- Carries the flux through an outer coil of a three-phase, 60 Hz transformer core. Two per core, 800 a year.
- Datum: the limb's axis at mid-height; x toward the core's middle, z up. Sizes in mm.
- Yokes: 60 high and 105 deep, with middle lines at z ±144. Their ends are cut at 45°, from the window's corners (x 30, z ±114) to the core's outer corners (x −30, z ±174).
- The yokes are stacked in 3 mm books. From book to book these cuts lie 5 above and 5 below the nominal line, at both ends together.
- Coil: bore 62 × 111, with a 3 mm wedge at front and back.
- Duty: 2.4 V a turn, at most 1.5 T, with a stacking factor of 0.96.
- Dipped and baked in varnish with the coils, then in service all day.

At 2.4 V a turn the section decides the flux density. With 60 × 105 it is 2.4 / (4.44 × 60 × 0.96 × 0.0063) = 1.49 T. A width of 59 would give 1.51 T, over the limit. The coil's bore leaves 1 free on each side.

The limb is a stack of grain-oriented steel strips, which carry flux best along their rolling direction. Each strip is sheared with that direction along the limb, and its ends are mitred at 45°, so the flux changes direction at the joint and not across the grain. Its long edge is 348 and its short edge 228. Shearing needs only straight cuts.

The 35 books lie alternately 5 high and 5 low. The joints are thus staggered by 10, and flux can pass a gap through the neighbouring books. One strip shape serves them all.

There is no bolt hole. A 9 mm hole would leave 51 of the width and raise the density there to 1.75 T. Wedges and varnish hold the limb in its coil.

The part in CadQuery (millimetres):

```python
"""Outer limb."""

import cadquery as cq

SIDES = (-1, 1)
BOOK_T = 3
JOINT_LAP = 10
LIMB_W = 60
STACK = 105
WINDOW_H = 228

h, z = LIMB_W / 2, WINDOW_H / 2
limb = cq.Workplane("XZ")
for i, y in enumerate(range(0, STACK, BOOK_T)):
    hand = SIDES[i % 2]
    book = (
        cq.Workplane("XZ", origin=(0, STACK / 2 - y, hand * JOINT_LAP / 2))
        .polyline([(-h, -z - LIMB_W), (h, -z), (h, z), (-h, z + LIMB_W)])
        .close()
        .extrude(BOOK_T)
    )
    limb = limb.union(book)

result = limb
```
